A drone's battery slides into its bay from the front and must not rattle in flight, yet lithium packs swell with age. Fill the gap above the pack.

- Battery: 160 mm long, 48 wide and 43 high, with its four long edges rounded by 3 mm and the edges of its ends square. It slides rearward, and its top runs 7 mm below a flat laminate plate.
- The pack may grow 4 mm taller over its life and must still come out by hand.
- The part stays on the plate's underside when the battery is out. Above the pack the plate offers a strip 90 mm long and 21 mm wide, between a drain slot and two screw heads.
- The part may add no screws or hard edges above the pack.
- Damp, salty air.
- Two packs on each of 50 aircraft a year, so 100 pieces.

The filler has to press lightly now and give way by 4 mm later, which suits closed-cell foam; it also takes up no water. It is 9 mm high in a 7 mm gap, so it starts with 2 mm of squeeze. When the pack has swollen, 3 mm of gap remains and the foam is down to a third of its height.

A square front edge would catch the incoming pack and peel off. So the front 16 mm slopes up until only 3 mm of foam hangs down, 4 mm above the pack's top. The corner where the slope begins is rounded by 10 mm.

The pad is 56 mm long but only 10 mm wide, which keeps friction low; the pull on a swollen pack is to be tested. Its side view is cut as an outline from 10 mm sheet, so the ramp costs no second operation. The flat top is glued to the plate.

The part in build123d (millimetres):

```python
"""Battery pad."""

import math
from functools import cache
from build123d import *

PAD = (56, 10, 9)
PAD_RAMP = 16


def corner(before, at, after, radius):
    """Start, middle and end of the arc that rounds a corner."""
    u, v = (before - at).normalized(), (after - at).normalized()
    half = math.acos(max(-1, min(1, u.dot(v)))) / 2
    reach = radius / math.tan(half)
    return at + u * reach, at + (u + v).normalized() * (radius / math.sin(half) - radius), at + v * reach


def outline(points):
    """A face from corners (x, y) or (x, y, radius)."""
    if sum(a[0] * b[1] - a[1] * b[0] for a, b in zip(points, points[1:] + points[:1])) < 0:
        points = points[::-1]
    spots = [Vector(p[0], p[1]) for p in points]
    arcs = [corner(spots[i - 1], at, spots[(i + 1) % len(spots)], p[2]) if p[2:] and p[2] else (at,) for i, (at, p) in enumerate(zip(spots, points))]
    edges = []
    for arc, following in zip(arcs, arcs[1:] + arcs[:1]):
        if len(arc) == 3:
            edges.append(Edge.make_three_point_arc(*arc))
        if (following[0] - arc[-1]).length > 1e-6:
            edges.append(Edge.make_line(arc[-1], following[0]))
    return Face(Wire(edges))


def foam_ramp(l, w, h):
    """Seen from the side, hanging from y = 0, with its lead-in toward +x."""
    with BuildPart() as part:
        with BuildSketch():
            add(outline([(-l / 2, 0), (-l / 2, -h, 2), (l / 2 - PAD_RAMP, -h, 10), (l / 2, -h / 3, 1), (l / 2, 0)]))
        extrude(amount=w / 2, both=True)
    return part.part


@cache
def make_battery_pad():
    return foam_ramp(*PAD)


result = make_battery_pad()
```
